- The face to which users of a hired robot arm bolt their grippers, often and not always gently.
- Datum: the tool face; depths run into the arm.
- Tools need four M5 threads, 9 mm deep, on a 60 mm circle at 45°, and two 4 mm pin holes, 6 mm deep, on that circle at 0° and 180°.
- The arm ends in a ring with a seat at 4 mm depth and a bore of 68 mm. Round the seat is a recess of 89.4 mm, whose rim ends at 0.5 mm depth. In the seat are six M4 threads on a 77 mm circle from 15°, and a 4 mm pin at 165°.
- Inside, a circuit board lies at 14.9 mm depth. Its plugs, along the 0°, 180° and 270° directions about 22 mm from the axis, reach out to 9.8 mm depth with their latches; wires leave the one at 180° inward and the others outward.
- 5 kg tools; up to 70 N m of twist. 500 a year.

Tools are changed often, so threads and face must last. I take 7075-T6, turned from bar. At 70 N m, each M5 screw sees 70 / (0.03 × 4) = 580 N.

The rim is 89 mm across and only 4 mm thick, which holds six countersunk M4 screws flush. The tool then rests on the flange alone, 0.5 mm proud of the ring.

Nine millimetres of M5 thread don't fit in 4 mm. A spigot of 67.96 mm, which also centres the part, makes it 12.5 mm thick there. The tapping holes end 1.9 mm short of the inside, and their drill points 0.6 mm, so dirt can't get in.

The spigot would hit the board's plugs. A pocket of 49 mm clears the middle, and two crossing ways, 28 mm wide and 3.5 mm deep, let plugs and wires pass with 0.8 mm to spare. They leave four full-height pads, exactly over the M5 threads. The pin holes lie under the ways, where 9 mm is enough for their 6 mm.

The model, in CadQuery:

```python
"""Tool flange. The tool face lies at z = -33.5 and z runs into the arm, so depth t is at z = t - 33.5. Seen on that face, angles run clockwise."""

import math
import cadquery as cq

FIT = 0.04  # play of a pilot or a bonded seat, off the shaft
DOWEL_PLAY = 0.03  # a dowel's free hole is reamed so much over
LEAD = 0.5  # lead-in chamfer
PITCH = {3: 0.5, 4: 0.7, 5: 0.8, 6: 1, 8: 1.25}
CLEARANCE = {3: 3.4, 4: 4.5, 5: 5.5, 6: 6.6, 8: 9}
REAMING = 0.1  # left on the diameter for a reamer
SUNK_HEAD = 2.24  # ISO 10642 head, in screw diameters


def around(count, first=0):
    return tuple(first + 360 * k / count for k in range(count))


def polar(radius, angle):
    return radius * math.cos(math.radians(angle)), radius * math.sin(math.radians(angle))


def spots(pcd, angles):
    """Hole centres on the tool face, where angles run clockwise."""
    return [polar(pcd / 2, -angle) for angle in angles]


TOOL_FACE = -33.5
TOOL_ROOM_D = 68
TOOL_D = 89
TOOL_T, TOOL_RIM, TOOL_POCKET_D, TOOL_WAY_W, TOOL_WAY_H = 12.5, 4, 49, 28, 3.5  # two ways for the plugs leave four pads over the blind threads
# diameter, then centres
TOOL_HOLES, TOOL_HOLE_DEPTH = (5, spots(60, around(4, 45))), 9
TOOL_PINS, TOOL_PIN_DEPTH = (4, spots(60, around(2))), 6
TOOL_SCREWS, TOOL_DOWEL = (4, spots(77, around(6, 15))), (4, spots(77, (165,)))


def blind_ream(d, depth):
    """Cutter for a reamed blind hole, down from the origin."""
    pilot_r = round(d - REAMING, 1) / 2
    return (
        cq.Workplane("XZ")
        .polyline([
            (0, 0),
            (d / 2, 0),
            (d / 2, -depth),
            (pilot_r, -depth),
            (pilot_r, -depth - 0.6),
            (0, -depth - 0.6 - 0.6 * pilot_r),  # the point of the drill
        ])
        .close()
        .revolve(360, (0, 0, 0), (0, 1, 0))
        .val()
    )


TOOL_FLOOR = TOOL_FACE + TOOL_RIM
TOOL_TOP = TOOL_FACE + TOOL_T
RIM_CHAMFER = 0.3
POCKET_FILLET = 1

tool_r = TOOL_D / 2
spigot_r = (TOOL_ROOM_D - FIT) / 2
pocket_r = TOOL_POCKET_D / 2

part = (
    cq.Workplane("XZ")
    .moveTo(0, TOOL_FACE)
    .lineTo(tool_r - LEAD, TOOL_FACE)
    .lineTo(tool_r, TOOL_FACE + LEAD)
    .lineTo(tool_r, TOOL_FLOOR - RIM_CHAMFER)
    .lineTo(tool_r - RIM_CHAMFER, TOOL_FLOOR)
    .lineTo(spigot_r, TOOL_FLOOR)
    .lineTo(spigot_r, TOOL_TOP - LEAD)
    .lineTo(spigot_r - LEAD, TOOL_TOP)
    .lineTo(pocket_r, TOOL_TOP)
    .lineTo(pocket_r, TOOL_FLOOR + POCKET_FILLET)
    .tangentArcPoint((-POCKET_FILLET, -POCKET_FILLET))
    .lineTo(0, TOOL_FLOOR)
    .close()
    .revolve(360, (0, 0, 0), (0, 1, 0))
)

# Two slots at right angles, across the top of the ring
way = (
    cq.Workplane("XY", origin=(0, 0, TOOL_TOP - TOOL_WAY_H))
    .box(TOOL_ROOM_D + 2, TOOL_WAY_W, TOOL_WAY_H, centered=(True, True, False))
)
part = part.cut(way).cut(way.rotate((0, 0, 0), (0, 0, 1), 90))

face = cq.Workplane(cq.Plane(origin=(0, 0, TOOL_FACE), xDir=(1, 0, 0), normal=(0, 0, -1)))

# Blind threads, with the tapping drill run on by two pitches
d, centres = TOOL_HOLES
part = part.copyWorkplane(face).pushPoints(centres).hole(d, TOOL_HOLE_DEPTH)
part = part.copyWorkplane(face).pushPoints(centres).hole(d - PITCH[d], TOOL_HOLE_DEPTH + 2 * PITCH[d])

d, centres = TOOL_PINS
pin_hole = blind_ream(d, TOOL_PIN_DEPTH)
part = part.copyWorkplane(face).pushPoints(centres).cutEach(lambda loc: pin_hole.moved(loc), True)

d, centres = TOOL_SCREWS
part = part.copyWorkplane(face).pushPoints(centres).cskHole(CLEARANCE[d], SUNK_HEAD * d, 90, TOOL_RIM)

# The hole that a pressed-in dowel slides into
d, centres = TOOL_DOWEL
part = part.copyWorkplane(face).pushPoints(centres).hole(d + DOWEL_PLAY, TOOL_RIM)

result = part
```
